Background: a small brush under a pool cleaner is split in two halves. Between them stands a fixed axle pin, and each half needs an inner end that turns on it.

Distances are from the middle plane between the halves.
- Pin: 6 mm stainless steel, reaching to 15 mm.
- Fixed hub round the pin: its face at 3.9 mm.
- Brush core: end face at 7 mm, 26 mm outside, with a 13 mm square hole with 2 mm corner radii.
- Load: up to 14 N across the pin, at 132 rpm, lubricated by pool water only.
- It must turn with the core and come out again when strips are changed.
- 60,000 a year.

Cap and bearing are one piece here, because the pressure on the pin is low. The bore widens inward, so a new cap bears only near its mouth. Once 0.02 mm has worn off there, it bears on about 2 mm, and 14 N over 6 × 2 mm of pin is 1.2 N/mm². At 0.04 m/s, acetal on stainless steel runs at that pressure with water alone.

A 2.7 mm disc of the core's diameter closes its end and leaves 0.4 mm to the fixed hub. Behind it a square spigot of 12.74 mm reaches 13 mm into the core and turns with it. Its first 3 mm are parallel, for a true seat; the rest tapers by 1 degree, which eases both assembly and moulding.

The bore goes right through. It is 6.26 mm just behind its mouth and widens slightly inward, so the pin is guided close to the disc. A flared mouth leads the pin in. The mould parts at the disc and needs no slides.

CAD program (FreeCAD, mm):

```python
"""Centre brush cap."""

import math
import FreeCAD as App
import Part
from FreeCAD import Vector

DRAFT = 1.0
TUBE_Y0 = 7
CORE_R = 13
SQUARE = 13
AXLE_D = 6
SQUARE_PLAY = 0.13


def tan(degrees):
    return math.tan(math.radians(degrees))


def turned(profile):
    """A revolve of (radius, place on the axis) corners."""
    points = [Vector(r, 0, h) for r, h in profile]
    face = Part.Face(Part.makePolygon(points + points[:1]))
    return face.revolve(Vector(0, 0, 0), Vector(0, 0, 1), 360)


def square(grown, h):
    """The outline of the rounded square at height h, moved outward by grown."""
    r = 2
    c = SQUARE / 2 - r
    centres = [(c, c), (-c, c), (-c, -c), (c, -c)]
    arcs = [
        Part.makeCircle(r + grown, Vector(x, y, h), Vector(0, 0, 1), 90 * k, 90 * (k + 1))
        for k, (x, y) in enumerate(centres)
    ]
    edges = []
    for a, b in zip(arcs, arcs[1:] + arcs[:1]):
        edges += [a, Part.makeLine(a.Vertexes[-1].Point, b.Vertexes[0].Point)]
    return Part.Wire(edges)


cap = Part.makeCone(CORE_R - (TUBE_Y0 - 4.3) * tan(DRAFT), CORE_R, TUBE_Y0 - 4.3, Vector(0, 0, 4.3))

straight = Part.Face(square(-SQUARE_PLAY, TUBE_Y0)).extrude(Vector(0, 0, 3))
drafted = Part.makeLoft(
    [square(-SQUARE_PLAY, TUBE_Y0 + 3), square(-SQUARE_PLAY - 10 * tan(DRAFT), TUBE_Y0 + 13)],
    True,
    True,
)
cap = cap.multiFuse([straight, drafted]).removeSplitter()

cap = cap.cut(turned([(0, 4), (AXLE_D / 2 + 0.9, 4), (AXLE_D / 2 + 0.13, 5), (AXLE_D / 2 + 0.31, 22), (0, 22)]))

result = cap
Part.show(result)
```
